Each stator tooth of a 460 V motor is wound directly with 220 turns of 0.4 mm wire. Your part sits on the end of the tooth's steel stack and keeps the wire off the iron; one goes on each end of twelve teeth, 144,000 a year.

Take the stack's end face as z = 0 and the tooth's centreline as y, measured from the motor axis. The tooth is 7 wide from y = 27.7, where its 11 wide shoe begins, to the yoke at y = 39. A 2 mm hole at y = 40.4 is free for locating. Film liners 0.35 thick stand 2.2 out of the slots, against the tooth's flanks. The coil builds up to 5.5 thick over the end. A circuit board lies at z = 8 at one end of the stack. Neighbouring teeth repeat every 30°, the rotor needs everything inside y = 25 free, and the housing's bore is at y = 43.5. Expect winding tension, then potting, then 150 °C.

At 150 °C with winding tension on thin walls, I choose PPS with 40% glass, injection-moulded.

A floor 7 wide and 2.5 high carries the wire over the stack's end. It is no wider than the tooth, so the liners pass beside it, and its upper edges are rounded by 0.5 for the wire. It is cored from below, which leaves about 1.2 mm at its top and sides and avoids a thick lump that would sink.

Two cheeks keep the coil off bore and yoke. They are 8 high: the 2.5 floor plus 5.5 of coil, and just level with the board. The inner one is 13.4 wide and the outer 17.2, both inside the 15° planes to the next teeth. Rounded shoulders follow the coil's shape.

A tapered peg, 1.9 at its root, drops into the 2 mm hole and locates the part while the tooth is wound. A small foot behind the outer cheek rests on the yoke round it. The mould parts at the face on the stack, and the cheeks have 0.7° of draft.

The model, in CadQuery:

```python
"""Tooth insulator."""

import math
import cadquery as cq

TOOTH_W = 7
SHOE_ROOT = 27.7
SLOT_FLOOR = 39
PEG_AT = 40.4
INSULATOR_H, INSULATOR_FLOOR, INSULATOR_WALL, INSULATOR_DRAFT = 8, 2.5, 1.2, 0.7
INNER_CHEEK, OUTER_CHEEK, FOOT, HOLLOW, PEG = (13.4, 1, 3), (17.2, 1.2, 5), (6, 1.6), (4.4, 8), (1.9, 2)  # a cheek's width, thickness and shoulder radius
COIL_R = 0.5


def lean(height, angle):
    return height * math.tan(math.radians(angle))


def cheeks(draft):
    """The insulator's cheeks, which keep the coil off the bore and off the yoke; their shoulders are rounded like the coil's."""
    both = cq.Workplane()
    for (width, thick, radius), y, way in ((INNER_CHEEK, SHOE_ROOT, -1), (OUTER_CHEEK, SLOT_FLOOR, 1)):
        cheek = (
            cq.Workplane("XY", origin=(0, y + way * thick / 2, 0))
            .rect(width, thick)
            .extrude(INSULATOR_H, taper=draft)
            .faces(">Z")
            .edges("|Y")
            .fillet(radius)
        )
        both = both.union(cheek)
    return both


def hollow(z):
    return (
        cq.Sketch()
        .rect(HOLLOW[0] - 2 * lean(z, 2), HOLLOW[1] - 2 * lean(z, 2))
        .vertices()
        .fillet(0.8 - lean(z, 2))
        .moved(cq.Location((0, 0, z)))
    )


floor = (
    cq.Workplane("XY", origin=(0, SHOE_ROOT - 0.3, 0))
    .box(TOOTH_W, SLOT_FLOOR - SHOE_ROOT + 0.6, INSULATOR_FLOOR, centered=(True, False, False))
    .faces(">Z")
    .edges("|Y")
    .fillet(COIL_R)
)
foot = cq.Workplane("XY", origin=(0, SLOT_FLOOR + OUTER_CHEEK[1] - 0.3, 0)).box(
    FOOT[0], FOOT[1] + 0.3, INSULATOR_WALL, centered=(True, False, False)
)
peg = cq.Workplane(
    obj=cq.Solid.makeCone(PEG[0] / 2 - 0.15, PEG[0] / 2, PEG[1], cq.Vector(0, PEG_AT, -PEG[1]), cq.Vector(0, 0, 1))
)

# cored from below: the floor is closed toward the coil
core = (
    cq.Workplane("XY", origin=(0, (SHOE_ROOT + SLOT_FLOOR) / 2, 0))
    .placeSketch(hollow(0), hollow(INSULATOR_FLOOR - INSULATOR_WALL))
    .loft()
)

result = floor.union(cheeks(INSULATOR_DRAFT)).union(foot).union(peg).cut(core)
```
